Backbone of a folding camera drone, 50,000 a year. Datum: mid-plane x, y to the tail, z up from the floor; mm.

- Battery, lifted in from above: outline corners (±22.4,3.7), (±28.5,14.4), (±28.5,52.5; R520), (±22.6,95; R5). Its cover, that size, rests at z 56.5; below, it is 1.45 smaller, tapering 1°, to z 41.2. Hooks y 35, 8 wide, z 52.4–55, reaching x ±27.65. Socket 5×16 at (20.5,36).
- Front arms, 15 wide: eyes bored 7.2 at (±37.1,−21.4), z 45.6–51.2, on 0.5 shims; 6.6 bore rings above. Open 42° ahead of x; fold 132° rearward.
- Upper shell outside: (±23.5,−72), (±41.8,−58.5), (±46,−15), wall 1.1. 2 mm screws from below: pivots, z 54.2; (±32,−48), z 52.
- Belly: seam z 40, outside (±22,−33; R2.5), (±28.5,−14; R8), (±28.5,52.5; R520), (±22.6,95; R5), all 0.3 inward; wall 1.1, lined at y 54–85 by the 1.4 flanges of the rear arms' hinge blocks; screws (±18,−18), (±9,87), z 34.
- Main board, z 35: (±12.5,−8.5), (−20.5,47.5). Socket ears, z 36: (20.5,24.5), (20.5,47.5).
- Satellite module, z 54.5: (±13.5,−43).
- Lamp boards 13×7×1, upright at (±29.5,−60.7,51.5), turned 36°.
- Lead plugs pass at (±9,−22).
- Camera below z 44, at the nose 49.

Each arm: 1.9 N up, 125 out; 33 N spring on its eye.

So many seats in one piece, at this volume, call for an injection moulding, in ABS, which takes thread-forming screws. The core forms the battery bay, with 1.2 mm walls, a 1.1 mm floor and 1° of draft. A slide on each side makes the hook's window, 9 × 3.2 mm. The rim has a 0.5 mm lead-in, left out over the hooks, where the full wall must hold them.

The pivot posts are 7 mm across in the eye and 6.4 mm in the ring above, and hollow from below for the shell's screw. The spring's 33 N × 7.5 mm nearly balances the thrust's 1.9 N × 132.5 mm, so the posts see little bending.

The open arm stops against a block that stands 7 to 12 mm along it, backed by two buttresses. Slots lighten the floor, and 12 mm holes pass the leads and their plugs. The lamp boards slide down into slotted posts, which need no screws.

The model, in CadQuery:

```python
"""Middle frame."""

import cadquery as cq
from math import atan2, cos, degrees, hypot, radians, sin, tan

WALL, DRAFT, LOW_DRAFT, GAP = 1.1, 1, 0.7, 0.1
SKIN = 0.9                                               # wall of the tubes for the shell's screws
BLEND, ROOT_BLEND = 0.55, 0.4                            # inside radii between walls, and at the roots of bosses
SMALL, LARGE = 1.7, 2.0                                  # thread-forming screws
PILOT = {SMALL: 1.35, LARGE: 1.6}
CLEAR = {SMALL: 1.9, LARGE: 2.2}
BOSS = {SMALL: 3.6, LARGE: 4.2}
WELL = {SMALL: 3.6, LARGE: 4.2}                          # room for the head
ROTOR_X, ROTOR_Y = 130, 105
FRONT_L = 125
FRONT_SWEEP = -42
PIVOT = (ROTOR_X - FRONT_L * cos(radians(FRONT_SWEEP)), -ROTOR_Y - FRONT_L * sin(radians(FRONT_SWEEP)))
SEAM_Z = 40
CHIN_Z = 44
RIM_Z = 56.5
HALF_W, NOSE_Y, BULKHEAD_Y, BAY_Y, TAIL_Y, FLANK_Y, CHIN_END = 28.5, -72, -33, 3.5, 95, -11.5, -6.2
NOSE_CORNER, CHEEK, SHOULDER = (23.5, NOSE_Y), (41.8, -58.5), (46, -15)
WAIST, HIP, TAIL = (HALF_W, -14, 8), (HALF_W, 52.5, 520), (22.6, TAIL_Y, 5)
CHIN = [(-75, 50.5), (-65, 45.4), (-50, CHIN_Z), (20, CHIN_Z)]      # underside of the nose: y, z
LAMP_BOARD = (13, 7, 1.0)
LAMP_AT = (11.5, 51.5, -6)
SHELL_SCREW, SHELL_MEET = (32, -48), 52                             # beside the gimbal, where a driver reaches it
BELLY_SCREWS, BELLY_MEET = [(18, -18), (9, 87)], 34
WIRE_WAY = (9, -22, 12)                                             # x, y, diameter: the leads and their plugs pass
FLOOR_SLOT, FLOOR_PITCH, FLOOR_ROWS, FLOOR_WINDOW = (6.8, 24), 8.4, (18, 44, 70), (0, -6.5, 17, 13, 3)       # lighten the middle frame's floor
MAIN_Z = 35
SOCKET = (5, 16)
SOCKET_AT = (20.5, 36)
SOCKET_EAR = 11.5
EAR_T = 1
SOCKET_SCREWS = [(SOCKET_AT[0], SOCKET_AT[1] + side * SOCKET_EAR) for side in (1, -1)]     # through the ears, which take the battery's push
MAIN_SCREWS = [(12.5, -8.5), (-12.5, -8.5), (-20.5, 47.5), *SOCKET_SCREWS]
GNSS_AT = (0, -43, 54.5)
GNSS_SCREW = 13.5
BAY_WALL = 1.2
BAY_LEAD = (0.5, 1)
LATCH_Y = 35
LEAF_W = 16
HOOK_W = 8
HOOK_Z = (52.4, 55)
FRONT_W = 15
FRONT_BOTTOM = 43.3
FRONT_TOP = 56
EYE_FLOOR = 51.2
PIN_D = 7
PIN_END_D = 6.4
POST_TOP = 54.2
OPEN_STOP, BUTTRESS = (7, 12), (1.5, 7)                             # along the open front arm, clear of the folded arm's leads
FLANGE = (-11.5, 12.5, 1.4)                                         # of the rear arm's hinge block, inside the belly: its ends across the hinge's axis, and its thickness
CHEEK_ANGLE = degrees(atan2(CHEEK[1] - NOSE_CORNER[1], CHEEK[0] - NOSE_CORNER[0]))


def both(half):
    """An outline from its right half, listed from nose to tail."""
    return [*half, *((-p[0], *p[1:]) for p in reversed(half))]


def oblong(x0, x1, y0, y1, r=0):
    return [(x0, y0, r), (x1, y0, r), (x1, y1, r), (x0, y1, r)]


def pad(x, y, w, l, r=0):
    return oblong(x - w / 2, x + w / 2, y - l / 2, y + l / 2, r)


def rim(points, inset=0, z=0):
    """A closed outline through corners (x, y, radius), anticlockwise, moved inward by inset."""
    spots, corners = [cq.Vector(p[0], p[1], z) for p in points], []
    for k, p in enumerate(points):
        a, b = (spots[k] - spots[k - 1]).normalized(), (spots[(k + 1) % len(spots)] - spots[k]).normalized()
        turn = atan2(a.cross(b).z, a.dot(b))
        inward = cq.Vector(-a.y - b.y, a.x + b.x, 0).normalized()
        corner, hand = spots[k] + inward * (inset / cos(turn / 2)), 1 if turn > 0 else -1
        r = max(p[2] - hand * inset, 0.2) if len(p) > 2 and p[2] else 0
        reach = r * tan(abs(turn) / 2)
        corners.append((corner - a * reach, corner + inward * (hand * r * (1 / cos(turn / 2) - 1)), corner + b * reach))
    edges = []
    for (start, middle, end), following in zip(corners, corners[1:] + corners[:1]):
        if (end - start).Length > 1e-5:
            edges.append(cq.Edge.makeThreePointArc(start, middle, end))
        if (following[0] - end).Length > 1e-5:
            edges.append(cq.Edge.makeLine(end, following[0]))
    return cq.Wire.assembleEdges(edges)


def stack(*levels):
    """A ruled loft through levels (z, outline, inset)."""
    return cq.Workplane(obj=cq.Solid.makeLoft([rim(points, inset, z) for z, points, inset in levels], True))


def prism(points, z0, z1, inset=0, draft=0):
    """An outline extruded from z0 to z1; draft narrows it on the way."""
    if not draft:
        face = cq.Face.makeFromWires(rim(points, inset, z0))
        return cq.Workplane(obj=cq.Solid.extrudeLinear(face, cq.Vector(0, 0, z1 - z0)))
    return stack((z0, points, inset), (z1, points, inset + abs(z1 - z0) * tan(radians(draft))))


def peg(x, y, z0, z1, d, draft=0):
    """A boss or hole from its root z0 to its end z1, where it is d across."""
    root, way, h = cq.Vector(x, y, z0), cq.Vector(0, 0, 1 if z1 > z0 else -1), abs(z1 - z0)
    if draft:
        return cq.Workplane(obj=cq.Solid.makeCone(d / 2 + h * tan(radians(draft)), d / 2, h, root, way))
    return cq.Workplane(obj=cq.Solid.makeCylinder(d / 2, h, root, way))


def pilot(x, y, mouth, end, screw):
    """The cored hole for a thread-forming screw; it has its size at half its depth."""
    return peg(x, y, mouth, end, PILOT[screw] - lean(abs(end - mouth), LOW_DRAFT), LOW_DRAFT)


def under(line, lift=0):
    """All that lies under a line of (y, z), raised by lift."""
    corners = [(line[0][0], -60), (line[-1][0], -60), *reversed(line)]
    outline = rim(corners, -lift).moved(cq.Location(cq.Plane.named("YZ", (-80, 0, 0))))
    return cq.Workplane(obj=cq.Solid.extrudeLinear(cq.Face.makeFromWires(outline), cq.Vector(160, 0, 0)))


def twins(*pieces):
    """The pieces and their mirror images on the other side."""
    solids = [solid for piece in pieces for solid in piece.solids().vals()]
    return cq.Workplane().newObject(solids + [solid.mirror("YZ") for solid in solids])


def lean(height, draft=DRAFT):
    return height * tan(radians(draft))


def creases(body, way, where):
    """The edges at which faces meet at an angle, chosen by their middles: way 1 gives inside corners, -1 outside ones."""
    shape = body.val()

    def chosen(edge):
        if edge.Length() < 1e-3:
            return False
        middle = edge.positionAt(0.5)
        if not where(middle):
            return False
        faces = edge.ancestors(shape, "Face").Faces()
        if len(faces) < 2:
            return False
        a, b = (face.normalAt(middle).normalized() for face in faces[:2])
        if a.cross(b).Length < sin(radians(10)):
            return False
        # just beside the edge there is material at an inside corner, and none at an outside one
        return shape.isInside(middle + (a - b).normalized() * 0.002) == (way > 0)

    return body.edges().filter(chosen)


def round_about(spots, reach, z0, z1):
    """Chooses what lies within reach of one of the spots in plan, from z0 to z1."""
    return lambda p: z0 - GAP / 2 < p.z < z1 + GAP / 2 and any(hypot(p.x - x, p.y - y) < reach for x, y, *_ in spots)


PLAN = both([(22, BULKHEAD_Y, 2.5), WAIST, HIP, TAIL])
NOSE_SIDE = [(*NOSE_CORNER, 4), (*CHEEK, 3.5), (*SHOULDER, 4)]
CHIN_PLAN = both([*NOSE_SIDE, (39.5, CHIN_END + WALL + GAP, 3)])
SEAM_INSET = lean(RIM_Z - SEAM_Z)


def screw_tube(x, y, floor, top):
    """The tube that leads a shell screw up to its boss, its well and its hole."""
    return (peg(x, y, floor, top, WELL[LARGE] + 2 * SKIN + GAP, LOW_DRAFT),
            [peg(x, y, floor - 4, top - WALL, WELL[LARGE], LOW_DRAFT), peg(x, y, top - 2, top + 1, CLEAR[LARGE])])


def tray(wall=0):
    """The middle frame's tray, which is the battery's bay behind the shoulders."""
    return prism(PLAN, RIM_Z + 1, SEAM_Z + wall, wall * BAY_WALL / WALL - lean(1), DRAFT)


def latch_window():
    return prism(pad(40, LATCH_Y, 2 * (40 - 26.2), HOOK_W + 1), HOOK_Z[0] - 0.4, HOOK_Z[1] + 2 * GAP)


floor = CHIN_Z + WALL
chin = prism(CHIN_PLAN, SEAM_Z + 1, 55, WALL + GAP).intersect(under(CHIN, WALL)).cut(under(CHIN))
frame = (
    tray()
    .intersect(cq.Workplane().box(200, 300, RIM_Z, centered=(True, True, False)))
    .intersect(under([(-40, floor), (CHIN_END - 0.2, floor), (CHIN_END, 60), (100, 60)]))
    .union(chin)
)
frame = creases(frame, 1, lambda p: p.z < CHIN_Z + GAP).fillet(BLEND)

partition = prism(oblong(-30, 30, BAY_Y - WALL, BAY_Y), RIM_Z + 2, SEAM_Z, 0.05 + lean(2, LOW_DRAFT), -LOW_DRAFT)     # the bay's front wall
for room in tray(WALL).cut(partition).solids().vals():
    frame = frame.cut(creases(cq.Workplane(obj=room), -1, lambda p: p.z < RIM_Z).fillet(BLEND))
mouth = stack((RIM_Z - BAY_LEAD[1], PLAN, BAY_WALL + GAP), (RIM_Z, PLAN, BAY_WALL - BAY_LEAD[0]))
for span in ((BAY_Y + 9, LATCH_Y - LEAF_W / 2), (LATCH_Y + LEAF_W / 2, 100)):     # full wall over the hooks
    frame = frame.cut(mouth.intersect(prism(oblong(-40, 40, *span), 50, 60)))
frame = frame.union(twins(prism(oblong(HALF_W - WALL - 0.1, HALF_W + 0.2, FLANK_Y, CHIN_END + 0.5), floor - 0.5, RIM_Z, 0, LOW_DRAFT)))     # closes the arm's pocket

r, end = PIN_D / 2, PIN_END_D / 2
post = (
    cq.Workplane("XZ", origin=(*PIVOT, 0))
    .polyline([(0, floor - 0.5), (r + lean(6, LOW_DRAFT), floor - 0.5), (r, EYE_FLOOR - 0.4), (end, EYE_FLOOR),
               (end - 0.03, POST_TOP - 0.5), (end - 0.5, POST_TOP), (0, POST_TOP)])
    .close()
    .revolve(360, (0, 0, 0), (0, 1, 0))
)
face, (near, far), (rib, deep) = -FRONT_W / 2, OPEN_STOP, BUTTRESS                 # the open arm's stop, with two buttresses
stop = (
    prism([(near, face), (near, face - deep), (near + rib, face - deep), (near + rib, face - 1.6),
           (far - rib, face - 1.6), (far - rib, face - deep), (far, face - deep), (far, face)],
          floor - 0.5, FRONT_TOP - 1, 0, LOW_DRAFT)
    .rotate((0, 0, 0), (0, 0, 1), FRONT_SWEEP)
    .translate((*PIVOT, 0))
)
rest = prism(oblong(HALF_W - 0.8, PIVOT[0] - FRONT_W / 2 + lean(RIM_Z - 3 - FRONT_BOTTOM), 1, 6), RIM_Z - 2.5, RIM_Z)
frame = frame.union(twins(post, stop, rest))
frame = creases(frame, 1, round_about(both([stop.val().Center().toTuple()]), 6, floor, FRONT_TOP - 2)).fillet(ROOT_BLEND)

holes = [peg(*PIVOT, CHIN_Z - 1, POST_TOP - 5, WELL[LARGE], LOW_DRAFT), peg(*PIVOT, CHIN_Z, POST_TOP + 1, CLEAR[LARGE])]
boss, bores = screw_tube(*SHELL_SCREW, floor - 0.5, SHELL_MEET)
frame = frame.union(twins(boss))
holes += bores
for x, y in BELLY_SCREWS:
    frame = frame.union(twins(peg(x, y, SEAM_Z + 0.5, BELLY_MEET, BOSS[LARGE], DRAFT)))
    holes.append(pilot(x, y, BELLY_MEET, SEAM_Z + 0.4, LARGE))
for x, y in MAIN_SCREWS:
    z = MAIN_Z + EAR_T * ((x, y) in SOCKET_SCREWS)
    frame = frame.union(peg(x, y, SEAM_Z + 0.5, z, BOSS[SMALL], DRAFT)).cut(pilot(x, y, z, SEAM_Z + 0.2, SMALL))
frame = frame.union(twins(peg(GNSS_SCREW, GNSS_AT[1], floor - 0.5, GNSS_AT[2], BOSS[SMALL], DRAFT)))
holes.append(pilot(GNSS_SCREW, GNSS_AT[1], GNSS_AT[2], GNSS_AT[2] - 6, SMALL))
frame = creases(frame, 1, round_about([*both(BELLY_SCREWS), *MAIN_SCREWS], WELL[LARGE], SEAM_Z, SEAM_Z)).fillet(ROOT_BLEND)
frame = creases(frame, 1, round_about(both([SHELL_SCREW, (GNSS_SCREW, GNSS_AT[1])]), WELL[LARGE], floor, floor + 0.5)).fillet(ROOT_BLEND)

for y0, y1, inset in ((-10, 44, WALL + GAP), (60, 78, WALL + 2 * GAP + FLANGE[2])):      # lips: in the lower shell, behind the hinge blocks
    lip = prism(PLAN, SEAM_Z - 1.5, SEAM_Z + 0.5, SEAM_INSET + inset).cut(prism(PLAN, SEAM_Z - 2, SEAM_Z + 1, SEAM_INSET + inset + 1))
    frame = frame.union(lip.intersect(prism(oblong(-40, 40, y0, y1), 30, 50)))

(x, z, depth), (width, height, thick) = LAMP_AT, LAMP_BOARD                        # each lamp board slides down into two slotted posts
slot = stack((z - height / 2, pad(0, 0, width, thick), -0.03), (z + 1.2, pad(0, 0, width, thick), -GAP), (z + 2, pad(0, 0, width, thick), -0.4))
for side in (1, -1):
    holder = (
        prism(pad(side * width / 2, 0, 2.8, thick + 2.4), z + 2, CHIN_Z, 0, -LOW_DRAFT)
        .cut(slot)
        .translate((x, -depth - thick / 2, 0))
        .rotate((0, 0, 0), (0, 0, 1), CHEEK_ANGLE)
        .translate((*NOSE_CORNER, 0))
        .cut(under(CHIN, WALL / 2))
    )
    frame = frame.union(twins(holder))

frame = frame.cut(twins(*holes, latch_window(), peg(*WIRE_WAY[:2], SEAM_Z - 1, SEAM_Z + 2, WIRE_WAY[2])))
frame = frame.cut(prism(pad(*SOCKET_AT, *SOCKET, 0.5), SEAM_Z - 1, SEAM_Z + 2, -0.3))
frame = frame.cut(prism(pad(*FLOOR_WINDOW), SEAM_Z - 1, SEAM_Z + 2))
floor_slots = (
    cq.Workplane(origin=(0, 0, SEAM_Z - 1))
    .pushPoints([(k * FLOOR_PITCH, y) for y in FLOOR_ROWS for k in (-1.5, -0.5, 0.5, 1.5)])
    .rect(*FLOOR_SLOT)
    .extrude(3)
    .edges("|Z")
    .fillet(1.5)
)
frame = frame.cut(floor_slots)

result = frame
```
